Needed: 1,800 a year. On a multirotor drone, each arm's root is gripped between two halves inside the hub; this is the upper half.

- The arm is an octagonal tube, 42 mm across flats, with a flat on top. Datum: its axis, and the hub's centre.
- The hub's top plate lies 25 mm above the axis. The lower half mirrors this one and has M4 threads at 138 and 172 mm from the centre, 25.5 mm either side of the axis; the screws come from above.
- One M4 screw from above, at 146 mm on the centre line, enters a hole in the arm and keeps it from pulling out.
- An M3 cover post screws in from above at 173 mm on the centre line.
- Full lift puts 185 N m on the joint, bending the arm upwards.
- Dry, under a cover.

Every cut across this piece can look the same, so I extrude the section in 6061-T6, saw it to 50 mm and drill it. At 1,800 a year the die pays.

The section is half an octagonal seat, 60 mm wide. It stops 0.5 mm above the arm's axis, which leaves 1 mm between the halves, so the halves close on the arm and not on each other. The side walls are 9 mm thick and the four 4.5 mm screw holes run down their middle.

The piece reaches from 130 to 180 mm, so it covers both screw rows. These are 34 mm apart, and the moment loads each outer screw with about 185,000 / 34 / 2 = 2.7 kN.

Over the arm 4 mm of metal remains. That gives the M4 keeper more than five turns of thread.

The part in CadQuery (millimetres):

```python
"""Upper clamp."""

import math
import cadquery as cq

CLEAR = {3: 3.4, 4: 4.5, 5: 5.5, 6: 6.6}  # clearance holes
DECK = 25  # inner faces of the two plates
ROOT_FROM, ROOT_TO, ROOT_W = 130, 180, 60  # root clamps
ROOT_GAP = 1  # between the two halves
ROOT_SCREWS = [(x, y) for x in (138, 172) for y in (-25.5, 25.5)]
KEEPER_R = 146  # screw that keeps the arm from pulling out
COVER_POST_R = 173
ARM_AF = 42


def tan(degrees):
    return math.tan(math.radians(degrees))


def mirrored(half):
    """An outline from its right half."""
    return half + [(-x, y) for x, y in half[::-1]]


def root_clamp_section():
    """Half of an arm's seat, as extruded."""
    flat, corner = ARM_AF / 2, ARM_AF / 2 * tan(22.5)
    return mirrored([(corner, flat), (flat, corner), (flat, ROOT_GAP / 2), (ROOT_W / 2, ROOT_GAP / 2), (ROOT_W / 2, DECK)])


def root_clamp_taps(upper):
    """Place and size of the threads on the arm's centre line: the keeper's, and the cover post's."""
    return [(KEEPER_R, 4)] * upper + [(COVER_POST_R, 3)]


upper = True

clamp = (
    cq.Workplane("YZ", origin=(ROOT_FROM, 0, 0))
    .polyline(root_clamp_section())
    .close()
    .extrude(ROOT_TO - ROOT_FROM)
    .edges("|X")
    .fillet(0.5)
    .copyWorkplane(cq.Workplane("XY", origin=(0, 0, DECK)))
    .pushPoints(ROOT_SCREWS)
    .hole(CLEAR[4] if upper else 4)  # the lower one is tapped M4
)
for x, thread in root_clamp_taps(upper):
    clamp = clamp.pushPoints([(x, 0)]).hole(thread)

result = clamp
```
